- Anchors a robot's cable conduit on the roof of its controller housing.
- Datum: the roof's milled seat, z = 0, on the conduit's axis.
- Roof: round recess 83 mm across, cable hole 34 mm, four M4 threads 8 mm deep on a 66 mm circle.
- Conduit fitting, from above: male thread M40 × 1.5, 9 mm long, under a 50 mm collar. From 12 mm above that collar's seat the fitting widens to 54 mm.
- The flange is screwed down before the fitting goes in, and its screws should stay within reach afterwards.
- The conduit swings with the arm through ±132° and tugs sideways at the fitting.
- Indoors, in plain view; the conduit is black.
- 800 a year.

The roof is too thin a place for a 9 mm long M40 thread, so a separate ring carries it. It is round and threaded, hence turned from 6061 bar.

At 10 mm thick it takes the fitting's whole thread with 1 mm to spare, and the collar comes to bear on its top face. The outside is 82 mm, which leaves 0.5 mm all round in the recess.

Four countersunk M4 screws lie on the 66 mm circle. The inner edge of their heads is 28.5 mm from the axis, outside the fitting's 27 mm, so a key still reaches them with the conduit in place. The outer edge is at 37.5 mm, inside the 1.5 mm chamfer on the rim. With 16 mm screws, 6 mm of thread hold in the roof.

The wide seat spreads the conduit's side pull over the screw circle. The flange is powder coated black to match the conduit. Its M40 thread is plugged meanwhile, as a coat on the flanks would jam the fitting.

CAD program (build123d, mm):

```python
"""Housing flange."""

from dataclasses import dataclass
from math import cos, radians, sin
from build123d import *

DOWN = (Align.CENTER, Align.CENTER, Align.MAX)
TOP = (0, 0, 1)
PITCH = {3: 0.5, 4: 0.7, 5: 0.8, 6: 1, 8: 1.25}  # ISO 262 coarse threads
CLEAR = {3: 3.4, 4: 4.5, 5: 5.5, 6: 6.6, 8: 9}  # ISO 273 clearance holes
SINK_M4 = 9


def polar(r, angle, x=0, y=0):
    return (x + r * cos(radians(angle)), y + r * sin(radians(angle)))


def ring(r, count, first=0, x=0):
    """Places on a bolt circle."""
    return [polar(r, first + 360 * k / count, x) for k in range(count)]


@dataclass(frozen=True)
class Holes:
    """A pattern of like holes in one face."""

    out: tuple  # the way out of that face
    level: float  # where the face lies on that axis
    places: list  # the two other coordinates, in the order x, y, z
    d: float
    depth: float
    kind: str = "drilled"  # or "tapped", "reamed"
    through: bool = False
    counterbore: tuple = ()  # diameter, depth
    countersink: float = 0

    def mouths(self, above=0):
        axis = [abs(v) for v in self.out].index(1)
        return [(*p[:axis], self.level + above * self.out[axis], *p[axis:]) for p in self.places]

    def seats(self, above=0):
        """Where screws or pins stand, so far above the face."""
        return [Plane(mouth, z_dir=self.out).location for mouth in self.mouths(above)]

    @property
    def core(self):
        return self.d - PITCH[self.d]

    @property
    def drilled_depth(self):
        return self.depth + (3 * PITCH[self.d] if self.kind == "tapped" and not self.through else 0)


FLANGE_D = 82
FLANGE_T = 10
FLANGE_EDGE = 1.5
FITTING_THREAD = 40
FLANGE_HUB = 46  # only for flanges thinner than FLANGE_T; this one has no hub
FLANGE_SCREWS = ring(33, 4, 45)
FLANGE_HOLES = Holes(TOP, FLANGE_T, FLANGE_SCREWS, CLEAR[4], FLANGE_T, through=True, countersink=SINK_M4)


def add_holes(*patterns):
    """Cuts hole patterns in the part being built. Threads are plain, at their major diameter."""
    for holes in patterns:
        with Locations(*holes.seats()):
            Cylinder(holes.d / 2, holes.depth, align=DOWN, mode=Mode.SUBTRACT)
            if holes.drilled_depth > holes.depth:
                Cylinder(holes.core / 2, holes.drilled_depth, align=DOWN, mode=Mode.SUBTRACT)
            if holes.counterbore:
                Cylinder(holes.counterbore[0] / 2, holes.counterbore[1], align=DOWN, mode=Mode.SUBTRACT)
            if holes.countersink:
                Cone(0, holes.countersink / 2, holes.countersink / 2, align=DOWN, mode=Mode.SUBTRACT)


def add_turned(section, mode=Mode.ADD):
    """Revolves a half section, given as (r, z), about z."""
    with BuildSketch(Plane.XZ, mode=Mode.PRIVATE) as half:
        Polygon(*section, align=None)
    revolve(half.sketch, axis=Axis.Z, mode=mode)


def conduit_flange_section(t):
    """A flange thinner than the fitting's thread is long has a hub beneath."""
    r, bore = FLANGE_D / 2, FITTING_THREAD / 2
    under = [(bore, t - FLANGE_T), (FLANGE_HUB / 2, t - FLANGE_T), (FLANGE_HUB / 2, 0)] if t < FLANGE_T else [(bore, 0)]
    return [*under, (r, 0), (r, t - FLANGE_EDGE), (r - FLANGE_EDGE, t), (bore, t)]


with BuildPart() as flange:
    add_turned(conduit_flange_section(FLANGE_T))
    add_holes(FLANGE_HOLES)

result = flange.part
```
